The front shell frames the screen and keys of a handheld test instrument and anchors its carrying straps. Positions are from the plan centre, with z up from the plane the corner bumpers rest on. The next shell meets it at z = 18, on a 281 x 179 mm outline with 13 mm corners. Inside lie a display (183 x 141 x 7.8 mm, picture 162 x 121.5, centred at x = -25) on a 1.5 mm foam gasket squeezed to 1 mm, clamped by a plate at z = 12.8 with screws at x = -122.5 and 72.5, y = 0 and ±50; a 46 x 116 mm mat of thirteen keys at (101, 4), 4 mm thick, with a circuit board behind it on 2.2 mm tapping screws at (101, 56), (101, -48), (86, 0), (116, 0), (86, 30) and (116, 30); and a 20 mm loudspeaker at (101, -68). Bumpers clip in by 3.5 mm studs at (±116.5, ±75.5) and (±126.5, ±65.5). At (±129, ±78) M3 screws join the shells at z = 33.5, where strap rings pull outward with 50 N. Yearly need: 3,000.

Screen frame, key guide and strap anchor can be one moulding, so I choose injection-moulded PC-ABS with 2.5 mm walls.

The strap load sets the posts. Each rises to z = 33.5 and takes an M3 insert. It is cored from the outside face, where the bumper hides the hole, so that no thick lump sinks. At the root it is 11.8 mm outside and 6.5 mm inside; 50 N on a 29.5 mm lever gives 1475 / 146 = 10 MPa, far below the material's yield.

The window is 164 x 124 mm at the inner face and flares outward by 20 degrees, so the whole picture shows. Ribs locate the display with 0.3 mm a side, and six bosses carry the clamping plate. Key openings leave 0.3 mm round each key. The loudspeaker sits in a ring behind five slots. Short lips, 2 mm high, locate the next shell.

The part in FreeCAD (millimetres):

```python
"""Front shell."""

import FreeCAD as App
import Part
from FreeCAD import Vector
from math import radians, tan

WIDTH, DEPTH, CORNER, WALL, DRAFT = 281, 179, 13, 2.5, 1
FACE = 1.5
SEAM_1 = 18
FLOOR = FACE + WALL
FRONT = -DEPTH / 2
FACE_TAPER, FACE_ROUND = 8, 5.5
SIDES, QUADRANTS = (1, -1), [(1, 1), (-1, 1), (-1, -1), (1, -1)]
CORNER_X, CORNER_Y = WIDTH / 2 - CORNER, DEPTH / 2 - CORNER
BOSS = 6
PILOT = 2.4
INSERT = 4
LIP_IN = 1.85
LIPS = [(((WIDTH / 2 - LIP_IN) * s, 0), (1.2, 110)) for s in SIDES] + [((x, DEPTH / 2 - LIP_IN), (w, 1.2)) for x, w in ((96, 26), (-107, 8))]
PRY_X = 105.5
GATE_X, GATE_W = 115.5, 7  # each seam is relieved under a bumper for the stub of the next shell's gate
STUD = 3.5
FRONT_STUDS = [(-11, -1), (-1, -11)]
POST_X, POST_Y, WAIST, RING_Z = 129, 78, 7.4, 33.5
POSTS = [(POST_X * i, POST_Y * j) for i, j in QUADRANTS]
DISPLAY_X = -25
DISPLAY = (183, 141, 7.8)
VIEW = (164, 124)
CHASSIS_Z = 12.8
CHASSIS_SCREWS = [(DISPLAY_X + 97.5 * s, y) for s in SIDES for y in (-50, 0, 50)]
KEYPAD_AT = (101, 4)
KEY_H = 7
MAT_T = 4
KEYS = [(11 * s, y, 14) for y in (-42, -30, -18, 42) for s in SIDES] + [(0, -2, 9), (0, 22, 9), (0, 10, 9), (14, 10, 9), (-14, 10, 9)]
KEY_SCREWS = [(0, 52 * s) for s in SIDES] + [(15 * s, y) for s in SIDES for y in (-4, 26)]
SPEAKER_AT, SPEAKER_D = (101, -68), 20


def corners(spots):
    """Places given about a corner's centre, at all four corners."""
    return [(i * (CORNER_X + x), j * (CORNER_Y + y)) for i, j in QUADRANTS for x, y in spots]


def rounded(width, depth, radius, z=0):
    """A rectangle with rounded corners."""
    x, y = width / 2 - radius, depth / 2 - radius
    centres = [Vector(i * x, j * y, z) for i, j in QUADRANTS]
    if radius == 0:
        return Part.makePolygon(centres + centres[:1])
    arcs = [Part.makeCircle(radius, c, Vector(0, 0, 1), 90 * k, 90 * k + 90) for k, c in enumerate(centres)]
    edges = []
    for arc, following in zip(arcs, arcs[1:] + arcs[:1]):
        edges += [arc, Part.makeLine(arc.Vertexes[-1].Point, following.Vertexes[0].Point)]
    return Part.Wire(edges)


def drafted(width, depth, height, taper, radius=0):
    """A block that narrows away from the XY plane, downward if the height is negative."""
    inset = abs(height) * tan(radians(taper))
    base = rounded(width, depth, radius)
    end = rounded(width - 2 * inset, depth - 2 * inset, max(radius - inset, 0), height)
    return Part.makeLoft([base, end], True, True)


def pegs(spots, z, radius, height, taper):
    """Round pegs that narrow away from level z, downward if the height is negative."""
    end = radius - abs(height) * tan(radians(taper))
    return [Part.makeCone(radius, end, abs(height), Vector(x, y, z), Vector(0, 0, height)) for x, y in spots]


def opening(x, y, width, depth, radius):
    """A rounded opening through the face."""
    return Part.Face(rounded(width, depth, radius)).extrude(Vector(0, 0, WALL)).translated(Vector(x, y, FACE))


def tub(bottom, inset, radius):
    """The tapered form of the front shell, rounded toward the screen."""
    body = drafted(WIDTH - 2 * inset, DEPTH - 2 * inset, bottom - SEAM_1, FACE_TAPER, CORNER - inset)
    body = body.translated(Vector(0, 0, SEAM_1))
    return body.makeFillet(radius, [e for e in body.Edges if e.BoundBox.ZMax < bottom + 0.1])


def on_keypad(spots):
    return [(KEYPAD_AT[0] + spot[0], KEYPAD_AT[1] + spot[1]) for spot in spots]


shell = tub(FACE, 0, FACE_ROUND).cut(tub(FLOOR, WALL, FACE_ROUND - WALL))

# Ring posts, cored from under the bumpers
profile = [(0, 3.5), (5.9, 3.5), (5.5, 30.5), (WAIST / 2 + 0.3, 32.3), (WAIST / 2, RING_Z), (0, RING_Z), (0, 3.5)]
post = Part.Face(Part.makePolygon([Vector(x, 0, z) for x, z in profile])).revolve(Vector(0, 0, 0), Vector(0, 0, 1), 360)
shell = shell.fuse([post.translated(Vector(x, y, 0)) for x, y in POSTS])
shell = shell.cut(pegs(POSTS, FACE, 6.6 / 2, 23, DRAFT))
shell = shell.cut([Part.makeCylinder(INSERT / 2, 7.5, Vector(x, y, RING_Z - 7.5)) for x, y in POSTS])

shell = shell.fuse([drafted(*size, 2, DRAFT).translated(Vector(*at, SEAM_1)) for at, size in LIPS])
shell = shell.fuse(drafted(2, 16, -2, DRAFT).translated(Vector(WIDTH / 2 - 1, 0, SEAM_1)))  # land for the gate
shell = shell.cut([Part.makeBox(5.5, 2.4, 1.8, Vector(PRY_X * s - 5.5 / 2, FRONT - 1.2, SEAM_1 - 1.8)) for s in SIDES])
shell = shell.cut(Part.makeBox(GATE_W + 2, 6, 0.6, Vector(GATE_X - (GATE_W + 2) / 2, DEPTH / 2 - 3, SEAM_1 - 0.6)))

# Display window, its locating ribs and the chassis bosses
flare = WALL * tan(radians(20))
window = drafted(VIEW[0] + 2 * flare, VIEW[1] + 2 * flare, WALL, 20, 2 + flare)
shell = shell.cut(window.translated(Vector(DISPLAY_X, 0, FACE)))
rib = drafted(30, 1.6, 7, DRAFT)
shell = shell.fuse(
    [rib.translated(Vector(DISPLAY_X + 55 * i, (DISPLAY[1] / 2 + 1.1) * j, FLOOR)) for i, j in QUADRANTS]
)
rib = drafted(1.6, 30, 7, DRAFT)
shell = shell.fuse(
    [rib.translated(Vector(DISPLAY_X + (DISPLAY[0] / 2 + 1.1) * i, 25 * j, FLOOR)) for i, j in QUADRANTS]
)
shell = shell.fuse(pegs(CHASSIS_SCREWS, FLOOR, BOSS / 2, CHASSIS_Z - FLOOR, DRAFT))
shell = shell.cut(pegs(CHASSIS_SCREWS, CHASSIS_Z, PILOT / 2, FLOOR - CHASSIS_Z, 0.6))

# Key openings and loudspeaker seat
shell = shell.cut(
    [opening(x, y, key[2] + 0.6, KEY_H + 0.6, 2.3) for key, (x, y) in zip(KEYS, on_keypad(KEYS))]
)
shell = shell.fuse(pegs(on_keypad(KEY_SCREWS), FLOOR, 4.6 / 2, MAT_T, DRAFT))
shell = shell.cut(pegs(on_keypad(KEY_SCREWS), FLOOR + MAT_T, 1.8 / 2, -5.4, 0.6))
shell = shell.fuse(pegs([SPEAKER_AT], FLOOR, (SPEAKER_D + 3.4) / 2, 3, DRAFT))
shell = shell.cut(Part.makeCylinder((SPEAKER_D + 0.3) / 2, 3, Vector(*SPEAKER_AT, FLOOR)))
shell = shell.cut([opening(SPEAKER_AT[0] + 3.4 * i, SPEAKER_AT[1], 2, 11, 0.9) for i in range(-2, 3)])
shell = shell.cut([Part.makeCylinder(STUD / 2, WALL, Vector(x, y, FACE)) for x, y in corners(FRONT_STUDS)])

result = shell.removeSplitter()
Part.show(result)
```
